- Carries a filament spool on a printer and turns with it.
- Datum: midway between two frames, x along the axle.
- Frames: 9 thick, inner faces at x ±36. Each has a half-round cradle, 8.4 across and open at the top.
- Spool: 52 wide, its middle at x 8; bores from 50 to 53.
- Weight: 1.25 kg full, 12.3 N.
- The user changes spools by hand: lift out, swap, drop in.
- Slow turning, dry, 15 to 30 °C.
- 6,000 a year.

The cradles want 8 mm journals and the spool wants nearly 50 mm, with little plastic between. Four vanes 3 thick on an 8 mm core do that. They span 49.6, so the smallest bore still slides on.

The vanes' ends leave 0.5 mm to each frame, which keeps the axle in place. The journals stand 2.5 out beyond the frames.

The spool sits nearer the right frame, which takes 12.3 × 48.5 / 81 = 7.4 N. The journal's root is 5 mm from that cradle's middle: 37 N mm over 50 mm³ gives 0.7 MPa. That is low enough to let the load act across the layers, so the axle can be printed upright, solid, on a wide brim.

Upright, the vanes must grow without support. They widen at 45° from the left end, and the same slope guides the axle into the spool. PLA suits the load and the room.

The model, in FreeCAD:

```python
"""Spool axle. Along z, with the spool's middle at 0: two journals, and four vanes that carry the spool by its bore."""

import FreeCAD as App
import Part
from FreeCAD import Vector

STAND_X = 60
STAND_GAP = 72
STAND_T = 9
AXLE_D = 8
AXLE_END = 3
SPOOL_X = 68
VANE_T, VANE_SPAN = 3, 49.6  # takes spools with bores from 50


def about(middle, size):
    return middle - size / 2, middle + size / 2


def both_sides(half):
    """An outline from its half, mirrored in the first coordinate."""
    return half + [(-u, v) for u, v in reversed(half)]


left, right = (x - SPOOL_X for x in about(STAND_X, STAND_GAP - 1))
r = VANE_SPAN / 2
vane = both_sides([(AXLE_D / 2 + 1, left), (r, left + r - AXLE_D / 2), (r, right - 8), (AXLE_D / 2 + 3, right)])

start, end = left - STAND_T - AXLE_END, right + STAND_T + AXLE_END
axle = Part.makeCylinder(AXLE_D / 2, end - start, Vector(0, 0, start))

points = [Vector(u, -VANE_T / 2, v) for u, v in vane]
profile = Part.Face(Part.makePolygon(points + points[:1]))
vane_y = profile.extrude(Vector(0, VANE_T, 0))
vane_x = vane_y.rotated(Vector(0, 0, 0), Vector(0, 0, 1), 90)

result = axle.multiFuse([vane_x, vane_y]).removeSplitter()
Part.show(result)
```
